This housing carries every other piece of a pneumatic gripper, at up to 0.7 MPa; 2,000 are needed a year. From the centre of its mounting face, with x along the jaws' travel and z upward, two pistons with 25 mm seals run at y ±19, z 35.5 and stop at x ±17.5, behind round covers on 26 mm circlips that need 23.5 mm at each end; two 14 mm racks run at y ±17, z 12 in 16 mm bushes and 18 mm wipers, and a 26 mm pinion turns between them on an 8 mm axle at x 0, behind a cover that a 25 N wave washer holds against a 32 mm circlip, 1.5 mm inside the mounting face. Pressed-in balls, six of 4 mm and four of 2 mm, plug the air drillings. Users need two M8 through bolts at x ±28, four M8 threads at x ±30, y ±31, a 32 mm spigot recess with two 4 mm pins 62 apart, two M8 threads 40 apart in one side, two M5 ports in the other, and room for 4 mm round switches beside each piston, while the jaws close to x ±46.

The long features all run along x, so the body is sawn from an extruded 6063-T6 section, then milled, bored, honed and anodised. Its length is 35 for the pistons and their travel plus 2 × 23.5 for the ends: 82.

Lobes of radius 15 leave 2.5 mm over the cylinders. The switch slots lie 9 above and below each cylinder's centre, with 3.0 mm of wall; on the centre line 0.55 would be left. The through bolts use the 13 mm web between the cylinders, with 2.0 mm on each side of a 9 mm hole.

Two 3 mm galleries cross-connect the cylinder ends, so two ports serve four chambers. The drillings end in shallow undercuts with 14° ramps, which spare the piston seals at assembly. The spigot recess runs on as the pinion's pocket, 18.5 deep.

A wall of only 1.0 mm lies between circlip groove and wiper seat, outside the air seals.

The model, in build123d:

```python
"""Body."""

import math
from build123d import *

BORE = 25
ROD_Y = 19
RACK_D, RACK_Y = 14, 17
ROD_Z, RACK_Z = 35.5, 12
LEAD = 0.3  # lead-in on bores and spigots
SEAL_LEAD_ANGLE = 20  # lead-in where a seal goes in, ISO 3601-2
BODY_L, BODY_W, BODY_H = 82, 76, 52
BODY_CORNER, BODY_BLEND, BODY_BREAK = 1, 0.4, 0.3
LOBE_R = 15
TROUGH_W, TROUGH_FLANK = 20.6, 60
SLOT_D, SLOT_NECK, SLOT_MOUTH, SLOT_DEPTH, SLOT_PITCH = 4.3, 3, 5, 3.8, 18  # C-slots for 4 mm round switches
FOOT_BREAK = 0.5  # along the milled mounting face
COVER_SEAT_D, COVER_SEAT_DEPTH = 26, 5.5  # one cone leads from it into the cylinder and stops the cover; gauged to 0.05 in depth
COVER_CLIP_GROOVE, COVER_CLIP_EDGE = 27.2, 1.8  # DIN 472 26 x 1.2
CLIP_SLOT = 1.3
UNDERCUT_D, UNDERCUT_X, UNDERCUT_W, UNDERCUT_RAMP = 25.8, 18.5, 5.4, 14  # the air drillings end in it, clear of a passing piston seal
WIPER_D = 18
WIPER_SEAT = 3.5
BUSH_WALL = 1
THROUGH_D, THROUGH_PITCH, THROUGH_CHAMFER = 9, 56, 0.5  # ISO 273 clearance for M8
MOUNT_M, MOUNT_DRILL, MOUNT_SINK = 8, 6.8, 8.6  # M8 x 1.25
MOUNT_X, MOUNT_Y, MOUNT_THREAD, MOUNT_DEPTH = 60, 62, 16, 20  # the user's screws take 17.7 N m at most
SIDE_PITCH, SIDE_Z, SIDE_THREAD, SIDE_DEPTH = 40, 18, 10, 12  # the user's screws take 12 N m at most
DOWEL_D, DOWEL_DEPTH, DOWEL_SLOT = 4, 4.5, 5  # H9 hole and slot for ISO 2338 4 h8 pins
RECESS_D, RECESS_FREE, RECESS_DEPTH = 32, 1.5, 18.5  # H9 locating recess, which runs on as the pinion's pocket
RECESS_GROOVE = 33.7  # DIN 472 32 x 1.2, on a short edge: it bears only the wave washer's 25 N
DRILL_POINT = 140
PORT_M, PORT_DRILL, PORT_PITCH, PORT_Z = 5, 4.2, 38, 16  # M5 x 0.8 ports, ISO 16030
PORT_SPOT_D, PORT_SPOT = 8, 0.3
PORT_THREAD, PORT_DEPTH = 6, 11
WAY_D = 3  # galleries and risers
GALLERY_Y, GALLERY_Z = 7.2, 48.4  # drilled from both ends
RISER_Y, RISER_DEPTH = 28, 30
BIG_BALL_SEAT = 3.95
BIG_BALL_SEAT_L = 3.6
SMALL_BALL_MOUTH = 2.3
SMALL_BALL_SEAT, SMALL_BALL_SEAT_L = 1.95, 1.5  # reamed
FEED_X, FEED_Y = 17, 7.6
FEED_D, FEED_DEPTH = 1.8, 13
CROSS_X, CROSS_Y = (-17, -20), 9.9  # staggered, so that the two cross drillings pass each other
CROSS_DEPTH = 21.5
AXLE_D = 8
AXLE_HOLE_DEPTH = 15.5
END = BODY_L / 2
CONE_RUN = 0.5 / math.tan(math.radians(SEAL_LEAD_ANGLE))  # length of a seal's lead-in for each millimetre of diameter
BORE_MOUTH_X = END - COVER_SEAT_DEPTH - (COVER_SEAT_D - BORE) * CONE_RUN
RACK_WAY_D = RACK_D + 2 * BUSH_WALL
CROSS_Z = BODY_H - (CROSS_Y - ROD_Y + TROUGH_W / 2) * math.tan(math.radians(TROUGH_FLANK))
UP = (Align.CENTER, Align.CENTER, Align.MIN)
DOWN = (Align.CENTER, Align.CENTER, Align.MAX)
SIDES = (1, -1)
FEEDS = [Plane((FEED_X, s * FEED_Y, BODY_H)) for s in SIDES]
CROSSINGS = [Plane((x, s * CROSS_Y, CROSS_Z), x_dir=(1, 0, 0), z_dir=(0, s * math.sin(math.radians(TROUGH_FLANK)), math.cos(math.radians(TROUGH_FLANK))))
             for x, s in zip(CROSS_X, SIDES)]
RISERS = [Plane((s * PORT_PITCH / 2, RISER_Y, 0), x_dir=(1, 0, 0), z_dir=(0, 0, -1)) for s in SIDES]
GALLERY_ENDS = [Plane((e * END, s * GALLERY_Y, GALLERY_Z), x_dir=(0, 1, 0), z_dir=(e, 0, 0)) for e in SIDES for s in SIDES]


def end_planes(x, y, z):
    """The four ends of a pair of shaft lines, x from the middle; z of each plane points outward."""
    return [Plane((e * x, s * y, z), x_dir=(0, e, 0), z_dir=(e, 0, 0)) for e in SIDES for s in SIDES]


def turned(*corners):
    """A solid of revolution about z, from the corners (diameter, z) of its half section."""
    with BuildPart(mode=Mode.PRIVATE) as solid:
        with BuildSketch(Plane.XZ):
            with BuildLine():
                Polyline(*[(d / 2, z) for d, z in corners], close=True)
            make_face()
        revolve(axis=Axis.Z)
    return solid.part


def drilled(d, depth, sink=0):
    """A blind hole down from z = 0, with the drill's point and a 90 degree countersink."""
    point = d / 2 / math.tan(math.radians(DRILL_POINT / 2))
    mouth = [(sink, 0), (d, (d - sink) / 2)] if sink else [(d, 0)]
    return turned((0, 0), *mouth, (d, -depth), (0, -depth - point))


def tapped(m, drill, thread, depth, sink=0):
    """A blind tapped hole down from z = 0: the thread at its major diameter, and the tap drill beyond."""
    point = drill / 2 / math.tan(math.radians(DRILL_POINT / 2))
    mouth = [(sink, 0), (m, (m - sink) / 2)] if sink else [(m, 0)]
    return turned((0, 0), *mouth, (m, -thread), (drill, -thread), (drill, -depth), (0, -depth - point))


def rims(part, d, *heights):
    """The circular edges of diameter d at those heights."""
    return part.edges().filter_by(GeomType.CIRCLE).filter_by(
        lambda e: abs(2 * e.radius - d) < 1e-3 and any(abs(e.arc_center.Z - z) < 1e-3 for z in heights))


def body_outline():
    """The outside of the body, in width and height."""
    with BuildSketch(mode=Mode.PRIVATE) as trough:
        Trapezoid(TROUGH_W, BODY_H - ROD_Z, TROUGH_FLANK, rotation=180, align=(Align.CENTER, Align.MIN))
        with Locations((0, ROD_Z - BODY_H)):
            Circle(LOBE_R, mode=Mode.SUBTRACT)
    with BuildSketch(mode=Mode.PRIVATE) as slot:
        Trapezoid(SLOT_MOUTH, (SLOT_MOUTH - SLOT_NECK) / 2, 45, rotation=90, align=(Align.CENTER, Align.MIN))
        Rectangle(SLOT_DEPTH, SLOT_NECK, align=(Align.MAX, Align.CENTER))
        with Locations((-SLOT_DEPTH, 0)):
            Circle(SLOT_D / 2)
    with BuildSketch(mode=Mode.PRIVATE) as outline:
        Rectangle(BODY_W, BODY_H, align=(Align.CENTER, Align.MIN))
        chamfer(outline.vertices().group_by(Axis.Y)[0], FOOT_BREAK)
        fillet(outline.vertices().group_by(Axis.Y)[-1], BODY_CORNER)
        with Locations(*[(s * ROD_Y, BODY_H) for s in SIDES]):
            add(trough.sketch, mode=Mode.SUBTRACT)
        with Locations(*[Location((s * BODY_W / 2, ROD_Z + k * SLOT_PITCH / 2), 90 - 90 * s) for s in SIDES for k in SIDES]):
            add(slot.sketch, mode=Mode.SUBTRACT)
        fillet(outline.vertices().filter_by(lambda v: 2 * BODY_CORNER < v.Y < BODY_H - 2 * BODY_CORNER or abs(v.X) < BODY_W / 2 - 2 * BODY_CORNER), BODY_BLEND)
    return outline.sketch


groove = COVER_CLIP_EDGE + CLIP_SLOT
floor = UNDERCUT_W / 2
ramp = floor + (UNDERCUT_D - BORE) / 2 / math.tan(math.radians(UNDERCUT_RAMP))
cover_seat = turned((0, 0), (COVER_SEAT_D + 2 * LEAD, 0), (COVER_SEAT_D, -LEAD), (COVER_SEAT_D, -COVER_CLIP_EDGE), (COVER_CLIP_GROOVE, -COVER_CLIP_EDGE),
                    (COVER_CLIP_GROOVE, -groove), (COVER_SEAT_D, -groove), (COVER_SEAT_D, -COVER_SEAT_DEPTH), (BORE, BORE_MOUTH_X - END), (0, BORE_MOUTH_X - END))
undercut = turned((0, -ramp), (BORE, -ramp), (UNDERCUT_D, -floor), (UNDERCUT_D, floor), (BORE, ramp), (0, ramp))
wiper_seat = turned((0, 0), (WIPER_D + 2 * LEAD, 0), (WIPER_D, -LEAD), (WIPER_D, -WIPER_SEAT), (RACK_WAY_D + 2 * LEAD, -WIPER_SEAT), (RACK_WAY_D, -WIPER_SEAT - LEAD),
                    (0, -WIPER_SEAT - LEAD))
pinion_pocket = turned((0, 0), (RECESS_D + 2 * LEAD, 0), (RECESS_D, LEAD), (RECESS_D, RECESS_FREE), (RECESS_GROOVE, RECESS_FREE), (RECESS_GROOVE, RECESS_FREE + CLIP_SLOT),
                       (RECESS_D, RECESS_FREE + CLIP_SLOT), (RECESS_D, RECESS_DEPTH), (0, RECESS_DEPTH))
small_ball_seat = turned((0, LEAD), (SMALL_BALL_MOUTH + 2 * LEAD, LEAD), (SMALL_BALL_SEAT, (SMALL_BALL_SEAT - SMALL_BALL_MOUTH) / 2), (SMALL_BALL_SEAT, -SMALL_BALL_SEAT_L),
                         (0, -SMALL_BALL_SEAT_L))
mounting_face = Plane((0, 0, 0), x_dir=(1, 0, 0), z_dir=(0, 0, -1))
with BuildPart() as body:
    # The extrusion, with its four shaft lines, each bored through from one end
    with BuildSketch(Plane.YZ):
        add(body_outline())
    extrude(amount=END, both=True)
    chamfer([e for f in body.faces().filter_by(Axis.X) for e in f.edges()], BODY_BREAK)
    with BuildSketch(Plane.YZ):
        for y, z, d in ((ROD_Y, ROD_Z, BORE), (RACK_Y, RACK_Z, RACK_WAY_D)):
            with Locations((y, z), (-y, z)):
                Circle(d / 2)
    extrude(amount=END, both=True, mode=Mode.SUBTRACT)
    # Seats and undercuts at both ends
    with Locations(*end_planes(END, ROD_Y, ROD_Z)):
        add(cover_seat, mode=Mode.SUBTRACT)
    with Locations(*end_planes(UNDERCUT_X, ROD_Y, ROD_Z)):
        add(undercut, mode=Mode.SUBTRACT)
    with Locations(*end_planes(END, RACK_Y, RACK_Z)):
        add(wiper_seat, mode=Mode.SUBTRACT)
    # Mounting face
    add(pinion_pocket, mode=Mode.SUBTRACT)
    with Locations(mounting_face.offset(-RECESS_DEPTH)):
        add(drilled(AXLE_D, AXLE_HOLE_DEPTH, AXLE_D + 2 * LEAD), mode=Mode.SUBTRACT)
    with Locations(mounting_face):
        with GridLocations(MOUNT_X, MOUNT_Y, 2, 2):
            add(tapped(MOUNT_M, MOUNT_DRILL, MOUNT_THREAD, MOUNT_DEPTH, MOUNT_SINK), mode=Mode.SUBTRACT)
    with BuildSketch():
        with Locations((0, MOUNT_Y / 2)):
            Circle(DOWEL_D / 2)
        with Locations((0, -MOUNT_Y / 2)):
            SlotOverall(DOWEL_SLOT, DOWEL_D, rotation=90)
    extrude(amount=DOWEL_DEPTH, mode=Mode.SUBTRACT)
    chamfer(body.edges(Select.LAST).filter_by_position(Axis.Z, 0, 0), LEAD)
    with GridLocations(THROUGH_PITCH, 0, 2, 1):
        Cylinder(THROUGH_D / 2, BODY_H, align=UP, mode=Mode.SUBTRACT)
    chamfer(rims(body, THROUGH_D, 0, BODY_H), THROUGH_CHAMFER)
    # Side threads
    with Locations(*[Plane((s * SIDE_PITCH / 2, -BODY_W / 2, SIDE_Z), z_dir=(0, -1, 0)) for s in SIDES]):
        add(tapped(MOUNT_M, MOUNT_DRILL, SIDE_THREAD, SIDE_DEPTH, MOUNT_SINK), mode=Mode.SUBTRACT)
    # Ports: -x closes the jaws, +x opens them
    with Locations(*[Plane((s * PORT_PITCH / 2, BODY_W / 2, PORT_Z), z_dir=(0, 1, 0)) for s in SIDES]):
        Cylinder(PORT_SPOT_D / 2, PORT_SPOT, align=DOWN, mode=Mode.SUBTRACT)
        add(tapped(PORT_M, PORT_DRILL, PORT_THREAD, PORT_DEPTH), mode=Mode.SUBTRACT)
    # Risers lead from the ports to the two ends of the bore at +y; each gallery joins one end of its own bore to the far end of the other
    with Locations(*RISERS):
        add(drilled(WAY_D, RISER_DEPTH), mode=Mode.SUBTRACT)
    with BuildSketch(Plane.YZ):
        with Locations(*[(s * GALLERY_Y, GALLERY_Z) for s in SIDES]):
            Circle(WAY_D / 2)
    extrude(amount=END, both=True, mode=Mode.SUBTRACT)
    with Locations(*RISERS, *GALLERY_ENDS):
        Cylinder(BIG_BALL_SEAT / 2, BIG_BALL_SEAT_L, align=DOWN, mode=Mode.SUBTRACT)
    with Locations(*FEEDS):
        add(drilled(FEED_D, FEED_DEPTH), mode=Mode.SUBTRACT)
    with Locations(*[mouth.offset(LEAD) for mouth in CROSSINGS]):
        add(drilled(FEED_D, CROSS_DEPTH + LEAD), mode=Mode.SUBTRACT)
    with Locations(*FEEDS, *CROSSINGS):
        add(small_ball_seat, mode=Mode.SUBTRACT)

result = body.part
```
